Balls of 22 mm roll down the sloping back of a toy launcher's hopper, which consists of two parallel rods with their axes 19.05 mm apart. Each rod bridges 50.8 mm between two end fittings. A fitting offers a round socket of 4.2 mm without a recess, with a slot 3.0 mm wide to one side; 4.95 mm inside its mouth, a window 3.0 mm long and 4.3 mm wide gives a catch room to open. The window runs through the fitting sideways, in the plane of the two rods. The fittings are 6.35 mm thick, and the rod may not stand out beyond them toward the balls. Loads are a few balls of 2.6 g and a child's hand. The rod must snap in and pull out again without tools. 120,000 are needed a year.

The sockets have no recess, so a flange would hold the rod off its seat. The pegs therefore start straight from the post with a 4.15 mm shank. Their split tips carry beads that open in the windows. This springing asks for acetal.

The post is 50.8 mm long and 6.35 mm across, flush with the fittings. Eight pockets on each of two sides, 3.0 mm wide, leave a 1.4 mm web with cross-ribs, so the long post cools evenly and stays straight.

The pockets do not disturb the balls. A ball resting on both rods touches each 2.1 mm to the side of its centreline, and the pockets end at 1.5 mm, so it rolls on an unbroken flank. The beads measure 4.8 mm across and open sideways in windows 4.3 mm wide, which keeps the rod from turning a pocket under the ball.

Pockets and slits open the same way, and a two-plate mould is enough.

The part in CadQuery (millimetres):

```python
"""Standoff 4x."""

import cadquery as cq

PITCH = 12.7
LAYER = PITCH / 2
HOLE = 4.2
RECESS_DEPTH = 1.4  # of the system's holes for flanged pegs; here LAYER - RECESS_DEPTH is the 4.95 from a socket's mouth to its window
RIM = 1.2
WEB = 1.4
SHANK, FLANGE = 4.15, 4.95  # the shank has 0.05 of room in the socket, and the sprung bead takes up the play; this part has no flange
BEAD, BEAD_CREST, BEAD_GRIP = 0.3, 0.1, 0.06  # its back of 45 degrees presses on the edge of the socket's window and draws the fitting against the post
PEG_TIP, PEG_SUNK = 3.3, 0.15  # a nose of 26 degrees all round: on with about 12 N, off with about 22 N
SLIT, SLIT_WIDE, SLIT_ROOT = 1.0, 2.0, 1.0  # a keyhole: arms 1.1 thick and 4.3 long, strained by 3%
STANDOFF, STANDOFF_POCKET = 6.35, 3.0


def peg():
    """A peg along +z through one layer. It is split along y into two arms, whose bead pulls out again by hand."""
    tip = LAYER - PEG_SUNK
    arms, shank = HOLE / 2, SHANK / 2
    crest = LAYER - RECESS_DEPTH + BEAD - BEAD_GRIP
    neck = (shank, crest - BEAD / 2)  # a short peg is stiff and needs the room
    part = (
        cq.Workplane("XZ")
        .polyline([(0, 0), (shank, 0), neck, (arms, crest), (0, crest)])
        .close()
        .revolve()
    )
    # Each arm has its bead about an axis of its own, so that the closed peg is round and passes the hole.
    bead = (
        cq.Workplane("XZ")
        .polyline([
            (0, crest - 2 * BEAD),
            (arms - 2 * BEAD, crest - 2 * BEAD),
            (arms, crest),
            (arms, crest + BEAD_CREST),
            (PEG_TIP / 2, tip),
            (0, tip),
        ])
        .close()
        .revolve()
    )
    for side in (-1, 1):
        part = part.union(bead.translate((side * BEAD, 0, 0)))
    keyhole = [(SLIT_WIDE / 2, SLIT_ROOT), (SLIT_WIDE / 2, crest - 1), (SLIT / 2, crest + BEAD_CREST / 2), (SLIT / 2, tip + 1)]
    slit = (
        cq.Workplane("XZ", origin=(0, FLANGE, 0))
        .polyline(keyhole + [(-x, z) for x, z in reversed(keyhole)])
        .close()
        .extrude(2 * FLANGE)
        .edges("|Y")
        .edges("<Z")
        .fillet(0.6)
    )
    return part.cut(slit)


layers = 8
pocket = STANDOFF_POCKET

length = layers * LAYER
spacing = (length - RIM) / layers
pockets = (
    cq.Workplane("XZ", origin=(0, -WEB / 2, 0))
    .rarray(1, spacing, 1, layers)
    .box(pocket, spacing - RIM, STANDOFF, centered=(True, True, False))
    .edges("|Y")
    .fillet(0.4)
)
end = peg().translate((0, 0, length / 2))

result = (
    cq.Workplane("XY")
    .cylinder(length, STANDOFF / 2)
    .cut(pockets)
    .cut(pockets.mirror("XZ"))
    .union(end)
    .union(end.rotate((0, 0, 0), (0, 1, 0), 180))
)
```
